When a robot's dust bin is drawn up under its shelf, a foam ring seals the joint. The foam is 9 mm thick when free, 260 mm across outside, and should be squeezed by a third and no more, however hard the operator turns the two knobs. Design the piece that limits it, one at each knob, 300 a year. The knobs' M6 studs pass through 6.6 mm holes in the 6 mm steel shelf, 146 mm from the bin's axis, and screw into ears on the bin's rim that are 22 mm wide.

Squeezing 9 mm of foam by a third leaves 6 mm, so a hard 6 mm spacer between shelf and ear settles it. Beyond that the knob only clamps steel on steel.

Putting it round the stud keeps the clamping force straight, so the ear isn't bent. The hole is 6.6 mm, the same as the shelf's. At 20 mm outside it stays within the 22 mm ear and leaves 6 mm to the foam's edge.

It is a ring laser cut from 6 mm S235 plate: the plate's thickness is the working size, so nothing needs machining. The same steel as the shelf lets it be welded there, where it can't be lost when the bin is out.

CAD program (CadQuery, mm):

```python
"""Bin stop."""

import cadquery as cq

BIN_STOP_T = 6
CLEAR = {3: 3.4, 4: 4.5, 5: 5.5, 6: 6.6, 8: 9, 10: 11, 12: 13.5}

inner = CLEAR[6]
outer = 20

result = (
    cq.Workplane("XY")
    .workplane(offset=-BIN_STOP_T)
    .circle(outer / 2)
    .circle(inner / 2)
    .extrude(BIN_STOP_T)
)
```
